A link in a pod opener's door passes an air cylinder's push to the crank that turns a latch key, and 300 are needed a year. From the key's axis, its driving pin runs straight along a line 24 mm up, from 107.9 to 67.9 mm to the left, while the crank's pin swings on a 28.3 mm radius from 45° left of vertical to 45° right; both pins are 4 mm across. The link works in a fork 4.4 mm wide, passes over a stop block 1.3 mm in front of its plane and over a bearing boss of 25 mm diameter round the key's axis, carries up to 294 N, and must stay clean without oil.

The two pins are √(87.9² + 4²) = 88 mm apart at both ends of the stroke, which sets the distance between the eyes. The crank's pin moves between 20 and 28.3 mm up, on both sides of the driving line at 24 mm, so the link never leans by more than 3°. Side force stays near 294 × 4.3 / 88 = 14 N.

The flat bar is 4 mm thick, with 0.2 mm free on each side in the fork, and 10 mm wide, which still passes the bearing boss by 3.4 mm. The eyes are the weakest place: 294 / ((10 − 4.05) × 4) = 12 MPa.

Stress does not choose the material, then; wear at the eyes does. Aged 17-4PH resists it better than soft stainless and needs no coating. The 4.05 mm eyes turn freely on the pins with little play. Outline and both reamed eyes are milled in one set-up, which holds their distance.

The model, in build123d:

```python
"""Latch link, drawn level: from the driving pin's eye at the origin it runs along x to the eye for the crank's pin, and its front face lies at y = 0."""

from build123d import *

BACK = (0, 1, 0)
UP = (0, 0, 1)
ORIGIN = (0, 0, 0)
CUT = Mode.SUBTRACT
LINK_W = 10
LINK_T = 4
LINK_BORE = 4.05
LATCH_LINK_L = 88


def facing(at, way, across=None):
    """A place at a point, its z along way."""
    return Plane(origin=at, x_dir=across, z_dir=way).location


def rounds(d, length, points=(ORIGIN,), way=UP, mode=Mode.ADD):
    with Locations(*[facing(p, way) for p in points]):
        Cylinder(d / 2, length, align=(Align.CENTER, Align.CENTER, Align.MIN), mode=mode)


def drill(d, depth, points=(ORIGIN,), way=UP):
    rounds(d, depth, points, way, CUT)


def slots(w, h, *centres):
    with BuildSketch() as sketch:
        with Locations(*centres or [(0, 0)]):
            SlotOverall(max(w, h), min(w, h), rotation=90 * (h > w))
    return sketch.sketch


def along_y(sketch, y0, y1, mode=Mode.ADD):
    """Extrudes a sketch in (x, z)."""
    extrude(Plane.XZ.offset(-min(y0, y1)) * sketch, abs(y1 - y0), dir=BACK, mode=mode)


length = LATCH_LINK_L

with BuildPart() as part:
    along_y(slots(length + LINK_W, LINK_W, (length / 2, 0)), 0, LINK_T)
    drill(LINK_BORE, LINK_T, [ORIGIN, (length, 0, 0)], BACK)

result = part.part
```
